This holder carries a robot's welding torch on a sprung seat and tips up to 12° in a collision. Heights are from the seat plane, up positive.

- Seat: three radial hardened pins, 6 × 16 mm, 120° apart, their axes at height 0, rest on pairs of 8 mm balls at radius 21 mm, whose centres lie at −4.95 mm.
- A sprung ring with a 28 mm hole presses down at +7 mm; the holder's rising edge must lift it.
- The housing's hole is 54 mm wide down to +1 mm, 39 mm to −4 mm, then 33 mm to −12 mm. Three 12 mm pockets at radius 20.8 mm, down to −4 mm, take the pins. The holder drops in from above.
- Cable pin from above: 12 mm diameter for 12 mm, then 11 mm with an O-ring, 21 mm long in all. Its shoulder is at +7 mm, its flat for an M6 screw at 0.
- Torch neck from below: 15 mm tube, end at −19 mm, 3 mm key pin at −29.5 mm.
- A clamp of 20 mm bore lies from −44 to −30 mm.

Wire, argon and 350 A at 50% duty pass through. 1,000 a year.

Current, gas and torch all pass through this piece, so it is one turned brass bar, bored from both ends. Brass conducts well and machines cleanly.

The 35 mm crown at the top reaches past the sprung ring's 28 mm hole and lifts it whichever way the holder tips. Below it the shank is 28 mm thick round the pins and 26 mm from −4 mm to its lower end at −27 mm, which leaves 3.5 mm a side in the 33 mm hole for tilting. At 28 mm all the way down it would have too little for 12°: when the holder tips over two of its pins, 10.5 mm off the axis, such a shank strikes the hole's lower edge at 10°, and at 12° it would stand 0.6 mm into it. The 26 mm shank clears that edge by 0.4 mm at 12°. The three pins are pressed into reamed holes in the shank, 6 mm deep, and an M6 hole between two of them locks the cable pin.

The upper socket steps from 12 to 11 mm, so the O-ring on the nose clears these cross holes. A 7 mm passage leads on to the neck's bore, where an O-ring groove keeps the gas in.

The lower end is a 20 mm collet, slit 3 mm wide across its diameter. The clamp closes it on the neck, and the slit's root takes the key pin, which sets the torch's direction. The slit collet still has about 120 mm² of brass: 2 A/mm² at 247 A effective.

The part in build123d (millimetres):

```python
"""Torch holder. Heights are from the robot's tool flange, up positive; the seat plane lies at -55."""

import math
from build123d import *

def polar(radius, angle, centre=(0, 0)):
    return (centre[0] + radius * math.cos(math.radians(angle)), centre[1] + radius * math.sin(math.radians(angle)))


PLAY = 0.05  # added to the neck's bore, on the diameter
LEAD = 0.5  # lead-in chamfer
HOLDER_TOP, HOLDER_END, NECK_TOP = -48, -99, -74
SEAT_HEIGHT = -55
SEAT_ANGLES = (90, 210, 330)
SEAT_PIN = (6, 8, 24)
CROWN_D = 35
COLLET_D = 20
COLLET_TOP = -82
NECK_KEY = 3
POWER_PIN_D = 12
POWER_PIN_LENGTH = 21
PIN_NOSE, PIN_STEP = 11, -12  # the nose is narrower, so that its O-ring clears the socket's cross holes
NECK_D = 15
TOP = Plane.XY
RIGHT = Plane.XZ
MIDDLE = [(0, 0)]


def about(plane, spot):
    return Plane(plane.from_local_coords((*spot, 0)), plane.x_dir, plane.z_dir)


def rounded(corners):
    """The edges of a polygon whose corners (u, v, radius) are rounded."""
    ends = []
    for before, corner, after in zip(corners[-1:] + corners[:-1], corners, corners[1:] + corners[:1]):
        at = Vector(*corner[:2])
        if len(corner) < 3 or not corner[2]:
            ends.append([at])
            continue
        a, b = (Vector(*before[:2]) - at).normalized(), (Vector(*after[:2]) - at).normalized()
        half = math.acos(a.dot(b)) / 2
        run = corner[2] / math.tan(half)
        ends.append([at + a * run, at + (a + b).normalized() * corner[2] * (1 / math.sin(half) - 1), at + b * run])
    edges = []
    for here, following in zip(ends, ends[1:] + ends[:1]):
        if len(here) == 3:
            edges.append(Edge.make_three_point_arc(*here))
        edges.append(Edge.make_line(here[-1], following[0]))
    return edges


def outline(corners):
    return Face(Wire(rounded(list(corners))))


def rect(u0, u1, v0, v1, radius=0):
    radii = radius if isinstance(radius, (tuple, list)) else [radius] * 4
    return outline((*spot, r) for spot, r in zip([(u0, v0), (u1, v0), (u1, v1), (u0, v1)], radii))


def disc(d, spot=(0, 0)):
    return Face(Wire.make_circle(d / 2, about(TOP, spot)))


def prism(plane, sketch, start, end, edge=0):
    """A sketch drawn out from one height to another; edge rounds both rims, or (start, end) each."""
    solid = Solid.extrude(plane.offset(start) * sketch, plane.z_dir * (end - start))
    for height, radius in zip((start, end), edge if isinstance(edge, tuple) else (edge, edge)):
        if radius:
            solid = solid.fillet(radius, [e for e in solid.edges() if abs(plane.to_local_coords(e @ 0.5).Z - height) < 0.001])
    return solid


def pocket(plane, sketch, start, end, edge=0):
    add(prism(plane, sketch, start, end, edge), mode=Mode.SUBTRACT)


def bore(plane, d, mouth, floor, spots=MIDDLE):
    add([prism(plane, disc(d, spot), mouth, floor) for spot in spots], mode=Mode.SUBTRACT)


def turn(plane, profile, mode=Mode.ADD):
    """Revolves a profile of (diameter, height, corner radius) about the plane's normal."""
    upright = Plane(plane.origin, plane.x_dir, -plane.y_dir)
    revolve(upright * outline((d / 2, *rest) for d, *rest in profile), Axis(plane.origin, plane.z_dir), mode=mode)


PIN_SCREW = (0, SEAT_HEIGHT)  # holds the cable's power pin


def pin_socket(mouth):
    """The outline of a power pin's socket, from its mouth down."""
    return [(d, mouth + z) for d, z in ((POWER_PIN_D + 1, 0), (POWER_PIN_D, -1.5), (POWER_PIN_D, PIN_STEP), (PIN_NOSE, PIN_STEP - 1.5), (PIN_NOSE, -POWER_PIN_LENGTH - 1))]


SHANK_D, SOCKET_FLOOR = 28, pin_socket(HOLDER_TOP)[-1][1]
WAIST_D, WAIST_TOP = 26, SEAT_HEIGHT - 4  # narrower below the pins, so that the holder can tip 12 degrees in the housing's 33 mm hole
TORCH_HOLDER = [(NECK_D + 1, HOLDER_END), (COLLET_D - 1, HOLDER_END), (COLLET_D, HOLDER_END + LEAD), (COLLET_D, COLLET_TOP), (WAIST_D, COLLET_TOP), (WAIST_D, WAIST_TOP), (SHANK_D, WAIST_TOP), (SHANK_D, HOLDER_TOP - 3),
                (CROWN_D, HOLDER_TOP - 3), (CROWN_D, HOLDER_TOP - LEAD), (CROWN_D - 1, HOLDER_TOP), *pin_socket(HOLDER_TOP),
                (7, SOCKET_FLOOR), (7, NECK_TOP), (NECK_D + PLAY, NECK_TOP), (NECK_D + PLAY, HOLDER_END + LEAD)]
NECK_SEAL = (NECK_D + 3.2, -79, -76.2)  # groove for an O-ring 15 x 2
SEAT_PLANES = [Plane((0, 0, SEAT_HEIGHT), (0, 0, 1), (*polar(1, angle), 0)) for angle in SEAT_ANGLES]

with BuildPart() as holder:
    turn(TOP, TORCH_HOLDER)
    for plane in SEAT_PLANES:
        bore(plane, SEAT_PIN[0], 0, SHANK_D / 2)
    bore(RIGHT, 6, 0, 15, [PIN_SCREW])
    bore(TOP, *NECK_SEAL)
    pocket(RIGHT, rect(-COLLET_D, COLLET_D, HOLDER_END, COLLET_TOP), -NECK_KEY / 2, NECK_KEY / 2)

result = holder.part
```
